Inside a small robot's head, a soft lithium pouch has to be held in front of a circuit board and a metal yoke. Measure from the head's centre: y rearward, z up, mm.

- Pouch: 25 wide, 30 high, 6 thick, centred at z 2, back face at y 7.6, fixed by tape. It swells by up to a tenth and must meet no point or hard edge.
- Port board: front face at y 14, 1.0 thick, with 2.0 holes at (±8.6, −8.5). Bosses behind them take 1.7 × 8 tapping screws with 3.2 heads.
- Yoke: front face at y 12.6. Its screw heads, 3.2 across and 1.4 high, stand on it at (±9.6, 9.9).
- The board's power switch, at (0, −2.3), is pushed forward by a finger, with an estimated 7 N at most. The board must not bend.
- Everything goes in from the front, the pouch last.
- 100,000 a year.

A pouch wants a flat surface behind it, so the part begins as a bed of 25 × 30 mm, 1.2 mm thick, with its face at y 7.7. Walls 4 mm high locate the pouch with 0.2 mm a side. Their inner faces lean outward by 3° to lead it in. The walls stop short of its front face and leave its corners open. Left square, the ends and rims of the walls, the bed's edge at the four open corners and the mouths of the two screw wells in it would be hard edges that the pouch can meet, above all when it swells. They are all rounded by 0.3 mm. Between the bed and the walls the floor is only 0.8 mm thick. Its face lies 0.4 mm behind the bed's, which leaves the bed's edge free to be rounded and keeps the floor's own square ends out of the pouch's reach.

Four posts, 5.5 mm across, stand on the back. Two reach the port board. Their screws go in through the bed, down 3.6 mm wells with 1.2 mm floors, and clamp tray and board together to the bosses. The heads are well below the bed, so the pouch never touches them. The other two posts rest on the yoke and are hollow, to pass over its screw heads.

A 2.4 mm prop reaches the board, at y 14, directly behind the switch, to take the finger's push. On the bed alone it would take hardly any of it, and the board would bend. The push is forward, so the two posts on the yoke can't hold the tray back. Only the two screwed posts do, and between them the bed is softer than the board: E × t³ is 2.2 × 1.2³ = 3.8 for the ABS, against 20 × 1.0³ = 20 for glass-epoxy.

So two ribs, 0.8 mm thick and 4 mm deep, join the prop to the screwed posts along the bed's back. A rib with 8 mm of bed has a section of about 22 mm⁴, so E × I is 2.2 × 22 = 48 kN·mm², against 23 for the board, which is 13.7 mm high. The prop stands 6.2 mm above the line between the screws, so each rib is an arm √(8.6² + 6.2²) = 10.6 mm long, held at its post, with half of the 7 N at its end. Even without the board's help it bends by only about 3.5 × 10.6³ / (3 × 48,000) = 0.03 mm. A new board may itself be bowed by 0.75%, which is 0.08 mm over that length.

ABS, injection moulded. Posts, ribs, wells and walls all draw front to back, so two plates are enough.

The model, in build123d:

```python
"""Cell tray. A flat bed and four walls for the pouch. Two posts are screwed down with the port board; two stand on the yoke, round the heads of its screws."""

import math
from build123d import *

CORE_DRAFT = 0.6
PLAY = 0.1  # between moulded pieces
SCREW_HEAD_D = 3.2
CLEAR_D = 2
WELL_D = 3.6
WELL_FLOOR = 1.2
CELL_W, CELL_L, CELL_T, CELL_Y, CELL_Z = 25, 30, 6, 1.6, 2  # 602528 pouch with its protection board
TRAY_T, TRAY_WALL_H, TRAY_SIDES, TRAY_ENDS, TRAY_POST_D, TRAY_PROP_D = 1.2, 4, (-8, 13), 17, 5.5, 2.4
TRAY_RIB_W, TRAY_RIB_H = 0.8, 4  # from the prop to the screwed posts
TRAY_EDGE_R, TRAY_FLOOR_T = 0.3, 0.8  # on each edge that the pouch can meet; the floor between the bed and the walls
PORT_Y = 14
PORT_Z = -9.5
PORT_SCREWS = ((8.6, 1), (-8.6, 1))
BUTTON_Z = -2.3
YOKE_X = 9.6
YOKE_Z = 9.9
YOKE_Y = 15.3
YOKE_T = 2.7
PORT_BOSSES = [(-x, PORT_Z + y) for x, y in PORT_SCREWS]
YOKE_SCREWS = [(YOKE_X, YOKE_Z), (-YOKE_X, YOKE_Z)]
TRAY_Y = CELL_Y + CELL_T + PLAY


def tan(degrees):
    return math.tan(math.radians(degrees))


def across(y):
    """The sketch plane at y, seen from the front."""
    return Plane.XZ.offset(-y)


def pin(x, z, d, y0, y1, draft=CORE_DRAFT):
    """A round boss or core along Y: d across at y0, and wider toward y1."""
    plane, long = Plane((x, y0, z), z_dir=(0, y1 - y0, 0)), abs(y1 - y0)
    return Solid.make_cone(d / 2, d / 2 + long * tan(draft), long, plane) if draft else Solid.make_cylinder(d / 2, long, plane)


def bar(x, z, w, h, y0, y1, r=0, turn=0, draft=CORE_DRAFT):
    """A rib, pad or pocket along Y: w by h at y0, and larger toward y1."""
    ends = []
    for y, grow in ((y0, 0), (y1, abs(y1 - y0) * tan(draft))):
        face = Face.make_rect(w + 2 * grow, h + 2 * grow)
        face = face.fillet_2d(r + grow, face.vertices()) if r else face
        ends.append((across(y) * Pos(x, z) * Rot(0, 0, turn) * face).outer_wire())
    return Solid.make_loft(ends, ruled=True)


def tray_wells():
    return [pin(x, z, WELL_D - PLAY, PORT_Y - WELL_FLOOR, TRAY_Y - 1) for x, z in PORT_BOSSES]


back, top = TRAY_Y + TRAY_T, TRAY_Y - TRAY_WALL_H
wide, long = CELL_W + 4 * PLAY, CELL_L + 4 * PLAY
side_long, lean = TRAY_SIDES[1] - TRAY_SIDES[0], 2 * (TRAY_T + 1) * tan(3)
with BuildPart() as walls:
    add(bar(0, sum(TRAY_SIDES) / 2, wide + 2 * TRAY_T, side_long, top, back))
    add(bar(0, CELL_Z, TRAY_ENDS, long + 2 * TRAY_T, top, back))
    add(bar(0, CELL_Z, wide - lean, long - lean, back + 1, top - 1, draft=3), mode=Mode.SUBTRACT)  # the draft leads the cell in
    fillet(walls.edges().filter_by(lambda e: e.center().Y < back - 0.1), TRAY_EDGE_R)  # all but the feet
with BuildPart() as tray:
    with BuildSketch(across(back)):
        with Locations((0, CELL_Z)):
            RectangleRounded(CELL_W, CELL_L, 1)
    extrude(amount=TRAY_T)
    # the floor that joins the bed to the walls, lower than the bed's rounded edge
    add(bar(0, sum(TRAY_SIDES) / 2, wide + TRAY_T, side_long - 2 * TRAY_EDGE_R, back - TRAY_FLOOR_T, back))
    add(bar(0, CELL_Z, TRAY_ENDS - 2 * TRAY_EDGE_R, long + TRAY_T, back - TRAY_FLOOR_T, back))
    add([pin(x, z, TRAY_POST_D, PORT_Y, back) for x, z in PORT_BOSSES])
    add([pin(x, z, TRAY_POST_D, YOKE_Y - YOKE_T, back) - pin(x, z, SCREW_HEAD_D + 2 * PLAY, back, YOKE_Y) for x, z in YOKE_SCREWS])
    add(pin(0, BUTTON_Z, TRAY_PROP_D, PORT_Y, back))  # backs the port board behind the switch
    for x, z in PORT_BOSSES:  # ribs, which hold the prop to the screwed posts
        turn = math.degrees(math.atan2(z - BUTTON_Z, x))
        add(bar(x / 2, (z + BUTTON_Z) / 2, math.hypot(x, z - BUTTON_Z), TRAY_RIB_W, back + TRAY_RIB_H, back, turn=turn))
    add(tray_wells(), mode=Mode.SUBTRACT)
    with BuildSketch(across(PORT_Y)):
        with Locations(*PORT_BOSSES):
            Circle(CLEAR_D / 2)
    extrude(amount=WELL_FLOOR, mode=Mode.SUBTRACT)
    fillet(tray.faces().sort_by(Axis.Y)[0].edges(), TRAY_EDGE_R)  # the bed's edge and the mouths of the wells
    add(walls.part)

result = tray.part
```
